Please design the piece that closes an upper corner of a fertilizer hopper, where granules would otherwise lodge.

Take the corner point as datum, with z up. Two vertical faces meet there, x = 0 and y = 0, and the hopper lies toward −x and −y. Above z = 40 both faces stand 2.5 farther back. Two sloping sheets start at z = 0. One falls 36.7° from the face y = 0, the other 42.2° from the face x = 0. Their valley runs down along (−945, −1150, −856), at only 30° to the horizontal.

The piece must bridge all four surfaces and be welded from inside the hopper. It should cover at least the last 100 mm of the vertical edge and of both eaves.

Up to 1.14 m of granules at 1 t/m³ stands above the eaves, so allow 11 kPa. The fertilizer is corrosive, and the hopper is washed out wet. We need 900 a year of this hand.

The piece has to shed granules and bridge four surfaces, so I use one flat facet equally inclined to both walls and the floor. It slopes 54.7°, well above the valley's 30°.

Its corners lie 140 up the vertical edge, 135 along each eave, and on the valley line below. That makes a four-sided plate of about 0.027 m². At 11 kPa it carries only some 300 N, so 2.5 mm sheet is ample. The sheet is 304 stainless because of the fertilizer.

From z = 42 upward the two upper edges stand 3 farther out, measured in the plate, so that they reach the vertical faces where these step back. Each lower edge has a lap 60 wide, bent 36° or 35° to lie flat on its hopper sheet. That gives the welder a lap joint where the angles are awkward. Notches 65 wide free the ends of each bend.

The blank is laser-cut, folded twice on the press brake and tumbled. Its top corner is rounded to 1 and the other three to 6.

Straight upper edges and a top corner rounded to 6 would not close the corner. The 2.5 gap and the rounding would leave a hole there that 5 mm granules fall through, and they can't be washed out from behind the plate. The weld runs all round and fills the open ends of the notches, to keep fines and wash water out.

The model, in OpenSCAD:

```openscad
/*
Left gusset, lying on its underside.

The origin is 135 above the hopper's corner point, and 6 below the top corner before rounding; z points out of the plate, into the hopper.
*/

$fn = 96;

BAY = 2438;
EAVE = 1700;
SHEET = 2.5;
HALF = BAY / 2;
INNER = HALF - SHEET / 2;
GUSSET = 135;
GUSSET_LAP = 60;
STEP_Z = 42;  // just above the hopper sheets' laps, where the walls stand farther back
STEP_OUT = 3;  // measured in the plate
OUTLET_X = 270;
OUTLET_Y = 65;
OUTLET_Z = 844;
FUNNEL = INNER - SHEET;
SIDE_SLOPE = atan2(EAVE - OUTLET_Z, FUNNEL - OUTLET_Y);
END_SLOPE = atan2(EAVE - OUTLET_Z, FUNNEL - OUTLET_X);
eps = 0.01;

function bend_radius(t) = t * (t < 3 ? 1 : t < 6 ? 1.25 : 1.5);

// Sheet folded up by this angle about the x axis, centred on the YZ plane.
module bent_lap(fold, t, length) {
    knee = t / 2 * tan(fold / 2);
    reach = 16 + knee;
    tip = reach * [cos(fold), sin(fold)];
    inside = bend_radius(t);
    outside = inside + t;
    centre = [-outside * tan(fold / 2), outside];
    steps = 16;

    rotate([90, 0, 90])
        linear_extrude(length, center = true)
            polygon(concat(
                [[-6 - eps, 0]],
                [for (i = [0 : steps])
                    centre + outside * [sin(fold * i / steps), -cos(fold * i / steps)]],
                [tip, tip + t * [-sin(fold), cos(fold)]],
                [for (i = [steps : -1 : 0])
                    centre + inside * [sin(fold * i / steps), -cos(fold * i / steps)]],
                [[-6 - eps, t]]
            ));
}

// A point relative to the hopper's corner point, in the plane of the gusset's underside.
function in_gusset_plane(p) = [
    (p.x - p.y) / sqrt(2),
    (p.x + p.y + 2 * (p.z - GUSSET)) / sqrt(6)
];

valley = [OUTLET_X - FUNNEL, OUTLET_Y - FUNNEL, OUTLET_Z - EAVE];
top = in_gusset_plane([0, 0, GUSSET]);
side = in_gusset_plane([-GUSSET, 0, 0]);
low = in_gusset_plane(valley * (GUSSET / (valley * [-1, -1, 1])));
end = in_gusset_plane([0, -GUSSET, 0]);

step_y = (STEP_Z - GUSSET) * sqrt(1.5);
step_x = (2 * STEP_OUT - step_y) / sqrt(3);

// the upper part, which reaches the walls above the step
module crown() {
    hull() {
        translate([0, 2 * STEP_OUT - 2])
            circle(r = 1);
        polygon([[0, 0], [-step_x, step_y], [step_x, step_y]]);
    }
}

// Midpoint of the edge between a and b, with x along the edge and y outwards.
module at_edge(a, b) {
    along = a - b;
    translate((a + b) / 2)
        rotate(atan2(along.y, along.x))
            children();
}

// laps that lie on the hopper sheets
laps = [[side, low, SIDE_SLOPE], [low, end, END_SLOPE]];

module gusset() {
    linear_extrude(SHEET)
        difference() {
            union() {
                offset(r = 6)
                    offset(delta = -6)
                        polygon([top, side, low, end]);
                crown();
            }
            for (lap = laps)
                at_edge(lap[0], lap[1])
                    square([GUSSET_LAP + 2 * SHEET, 12], center = true);
        }

    for (lap = laps) {
        slope = lap[2];
        fold = acos((sin(slope) + cos(slope)) / sqrt(3));
        at_edge(lap[0], lap[1])
            bent_lap(fold, SHEET, GUSSET_LAP);
    }
}

gusset();
```
